Rear wall of the splash guard on a dry surface grinder, 300 a year. Sparks fly left, and work stands up to 317 above the table. Measure from the middle of the T-slot in the table's top.

The wall stands on the table's rear rim, 81 to 90 behind. The column's screws come as close as 94. It joins two end walls. Both leave table level 490 out and slope to 524 out at 18 high, then rise upright: the left one to 358, where it turns inward by 42, the right one to 197.

The table strokes 254 each way, and its sprung stops yield by 6.5 more. The wheel runs out behind the chuck, across this wall. In work on the chuck, wheel and guard come down to 67 above the table; they reach up to 137 to each side of the wheel's axis. A switch on the guard reaches 163 to the left, and in such work never lower than 124. The head's own stop lies lower: with the chuck off, a new wheel of 203 can grind the table itself. Four thumb screws hold the splash guard to the table.

The wall must be high at the left for the sparks and low in the middle for the wheel. One laser-cut outline in 2 mm DC01 gives both, without tooling.

- **Middle.** It is 37 high, which leaves 30 under a wheel that is level with the chuck's top. Nothing stops the wheel there: at the head's stop a new one reaches table level, and would strike this wall and could burst. So the splash guard must come off before the wheel is lowered past the chuck's top, and the operating instructions must say so. The top edge is folded inward by 11, to stiffen a long, low strip and spare the hands a raw edge.
- **Ends.** The high parts start 408 left and 410 right, because the guard reaches 254 + 6.5 + 137 = 397.5. The left edge leans outward as it rises. At 124 high it is 428 out, and the switch comes to 423.5.
- **Heights.** The left end is 358, 41 above the tallest work. The right end follows its end wall at 197.

The outline repeats the profile of both end walls, so the corners close and can be TIG welded. The outer face lies 90 behind the middle, 4 short of the column's screws. Cut edges are brushed to 0.3.

The model, in build123d:

```python
"""Splash back. y = 0 is its outer face, 90 behind the middle of the table's T-slot; z = 0 is the table's top."""

from build123d import *

UP = (0, 0, 1)
RIGHT = (1, 0, 0)
BACK = (0, 1, 0)
BRUSH_BREAK = 0.3
TABLE_HALF = 475
SPLASH_T, SPLASH_HALF, SPLASH_TOE = 2, 524, TABLE_HALF - 22
SPLASH_FOOT, SPLASH_KNEE, SPLASH_RAIL = 490, 18, 37
SPLASH_HIGH = 358
SPLASH_REAR = 197
SPLASH_LIP = 42


def outline(plane, points):
    """A closed sketch through (u, v) or (u, v, corner radius)."""
    with BuildSketch() as sketch:
        Polygon(*[p[:2] for p in points], align=None)
        for u, v, radius in [p for p in points if len(p) == 3 and p[2]]:
            fillet(sketch.vertices().sort_by_distance((u, v, 0))[0], radius)
    return plane * sketch.face()


def mirrored(half):
    """An outline from its right half."""
    return half + [(-u, *rest) for u, *rest in half[::-1]]


def prism(axis, start, end, points, mode=Mode.ADD):
    """Extrudes an outline along X (drawn in y, z), Y (x, z) or Z (x, y)."""
    plane, way = {"X": (Plane.YZ.offset(start), RIGHT), "Y": (Plane.XZ.offset(-start), BACK), "Z": (Plane.XY.offset(start), UP)}[axis]
    extrude(outline(plane, points), amount=end - start, dir=way, mode=mode)


def folded(points, t, bend=1):
    """The section of a sheet that lies left of the line through points; bend is the inside radius, in thicknesses."""
    line, r = [Vector(*p) for p in points], bend * t
    normals = [Vector(-(b - a).Y, (b - a).X).normalized() for a, b in zip(line, line[1:])]
    near, far = [], []
    for at, before, after in zip(line, normals[:1] + normals, normals + normals[-1:]):
        turn = before.cross(after).Z
        other = at + (before + after) * (t / (1 + before.dot(after)))
        radii = (0, 0) if abs(turn) < 1e-9 else (r + t, r) if turn > 0 else (r, r + t)
        near.append((at.X, at.Y, radii[0]))
        far.append((other.X, other.Y, radii[1]))
    return near + far[::-1]


def make_splash_wall(left, right, inward, sill=0):
    """A long wall of the splash guard: a rail with a folded edge between two high ends. The rear wall has no sill."""
    t, start, end = SPLASH_T, left[0][0], right[-1][0]
    relief, notch = SPLASH_RAIL - 4 * t, mirrored([(-SPLASH_TOE, 0), (-SPLASH_TOE, 4 * t)]) if sill else []
    with BuildPart() as wall:
        prism("Y", 0, inward * t, [(-SPLASH_HALF, SPLASH_KNEE), (-SPLASH_FOOT, 0), *notch, (SPLASH_FOOT, 0), (SPLASH_HALF, SPLASH_KNEE), *right, (end, relief), (start, relief), *left])
        prism("X", start + 2, end - 2, folded([(0, relief), (0, SPLASH_RAIL), (inward * 11, SPLASH_RAIL)][::-inward], t))
        if sill:
            prism("X", 2 - SPLASH_TOE, SPLASH_TOE - 2, folded([(0, 4 * t), (0, 0), (sill, 0)], t))
    return wall.part


def cut_splash_back():
    left = [(-408, SPLASH_RAIL), (SPLASH_LIP - SPLASH_HALF, SPLASH_HIGH), (-SPLASH_HALF, SPLASH_HIGH, 3)]
    return make_splash_wall(left, [(SPLASH_HALF, SPLASH_REAR), (468, SPLASH_REAR, 4), (410, SPLASH_RAIL)], -1)


blank = cut_splash_back()
t = SPLASH_T
size = BRUSH_BREAK

with BuildPart() as sheet:
    add(blank)
    cut = sheet.faces().filter_by(lambda f: f.area < f.outer_wire().length * t / 2)
    sides = (sheet.faces() - cut).edges()
    chamfer([e for e in cut.edges() if e in sides and not e.is_closed], size)

result = sheet.part
```
